A window actuator's last shaft takes torque from a gear and drives a rack. Lengths are from the mounting face between gearbox and tube, positive into the gearbox.

- Rack: module 1, 20 degrees, 10 mm wide, from -20 to -10. Its pitch line lies 6.3 mm from the shaft's axis. One turn must move it 37.7 mm.
- Bushes: 6 mm bore from -27.5 to -21.5, and 8 mm bore from 10.8 to 20.3.
- Gear: 6 mm square hole, from 20.5 to 30.5, held by a DIN 6799 clip of size 4. It goes on after the shaft.
- The shaft enters the gearbox from the rack's side, then passes a 16.5 mm bore into the tube.

Torque is 3.9 N m at 13 rpm, and 10.8 N m in a jam. It runs in grease. 4,000 a year.

A rack travel of 37.7 mm a turn at module 1 means 12 teeth. So few teeth would be undercut, so they are shifted outward by 0.3 mm, which is what the 6.3 mm distance allows. The tip circle is then 14.6 mm and passes the 16.5 mm bore.

The pinion is cut on the shaft itself, since there is little room for a hub round a separate one. It is 11 mm long, so it covers the 10 mm rack with 0.5 mm to spare at each end.

The square is the weakest place in torsion: 5.9 mm across, it sees roughly 250 MPa at 10.8 N m. That asks for 42CrMo4. The shaft is turned, the square milled, the teeth hobbed and hardened, and the journals ground 0.04 mm under their bushes.

A 9.8 mm step links pinion and upper journal. The clip's groove, 4 mm across, sits just beyond the gear at 30.5 mm.

The model, in CadQuery:

```python
"""Output shaft."""

from math import acos, cos, pi, radians, sin, tan
import cadquery as cq

MODULE, PRESSURE_ANGLE, SHIFT, BACKLASH = 1, 20, 0.3, 0.06
PINION_Z = 12
PINION_R = MODULE * PINION_Z / 2
OUTPUT_GEAR_Z, OUTPUT_GEAR_W, OUTPUT_HUB, OUTPUT_SQUARE = 21.5, 9, (13, 1), 6
SQUARE_PLAY, LEAD_IN = 0.1, 0.3
END_FLOAT = 0.4
BUSH_PLAY = 0.04
SADDLE_BUSH, OUTPUT_BUSH = (6, 8, 6), (8, 10, 9.5, 15, 1)  # ISO 3547, PTFE lined: bore, outside, length, flange and its thickness
BUSH_TOP = OUTPUT_GEAR_Z - OUTPUT_HUB[1] - END_FLOAT / 2
BUSH_END = BUSH_TOP - OUTPUT_BUSH[2]
OUTPUT_GROOVE = (4, OUTPUT_GEAR_Z + OUTPUT_GEAR_W, 0.8)  # diameter, start, width
PINION_START, PINION_END = -20.5, -9.5
OUTPUT_SHAFT = (-27.3, [(SADDLE_BUSH[0] - BUSH_PLAY, PINION_START), (9.8, BUSH_END - END_FLOAT / 2), (OUTPUT_BUSH[0] - BUSH_PLAY, OUTPUT_GROOVE[1]), (5.5, 32.3)])


def level(z):
    return cq.Workplane("XY", origin=(0, 0, z))


def shaft_outline(start, steps):
    """(radius, z) along a turned shaft, with a lead-in at both ends."""
    points, z = [], start
    for d, end in steps:
        points += [(d / 2, z), (d / 2, end)]
        z = end
    first, last = points[0][0], points[-1][0]
    return [(first - LEAD_IN, start), (first, start + LEAD_IN), *points[1:-1], (last, z - LEAD_IN), (last - LEAD_IN, z)]


def polar(r, angle):
    return r * cos(angle), r * sin(angle)


def gear_outline(module, teeth, shift, z, backlash=BACKLASH):
    """Involute teeth at height z, the first one on +X."""
    pitch, alpha = module * teeth / 2, radians(PRESSURE_ANGLE)
    base, tip, root = pitch * cos(alpha), pitch + module * (1 + shift), pitch - module * (1.25 - shift)
    half = (module * (pi / 2 + 2 * shift * tan(alpha)) - backlash) / (2 * pitch) + tan(alpha) - alpha
    low = max(base, root + 0.3 * module)
    radii = [low + (tip - low) * k / 4 for k in range(5)]
    flank = [(r, half - tan(acos(base / r)) + acos(base / r)) for r in radii]
    step, foot = 2 * pi / teeth, flank[0][1] + 0.15 * module / root
    outline = level(z).moveTo(*polar(root, -foot))
    for k in range(teeth):
        mid = k * step
        rising = [polar(r, mid - a) for r, a in flank]
        falling = [polar(r, mid + a) for r, a in reversed(flank)]
        outline = (
            outline.lineTo(*rising[0])
            .spline(rising[1:], includeCurrent=True)
            .threePointArc(polar(tip, mid), falling[0])
            .spline(falling[1:], includeCurrent=True)
            .lineTo(*polar(root, mid + foot))
            .threePointArc(polar(root, mid + step / 2), polar(root, mid + step - foot))
        )
    return outline.close()


groove_d, groove_z, groove_w = OUTPUT_GROOVE
outline = shaft_outline(*OUTPUT_SHAFT)
shaft = (
    cq.Workplane("XZ")
    .polyline([(0, outline[0][1]), *outline, (0, outline[-1][1])])
    .close()
    .revolve(360, (0, 0, 0), (0, 1, 0))
)
pinion = gear_outline(MODULE, PINION_Z, SHIFT, PINION_START).extrude(PINION_END - PINION_START)
shaft = shaft.union(pinion)

# square for the output gear
square = OUTPUT_SQUARE - SQUARE_PLAY
shaft = shaft.cut(level(groove_z).circle(PINION_R).rect(square, square).extrude(-OUTPUT_GEAR_W - OUTPUT_HUB[1]))

# retaining ring groove
shaft = shaft.cut(level(groove_z).circle(PINION_R).circle(groove_d / 2).extrude(groove_w))

result = shaft
```
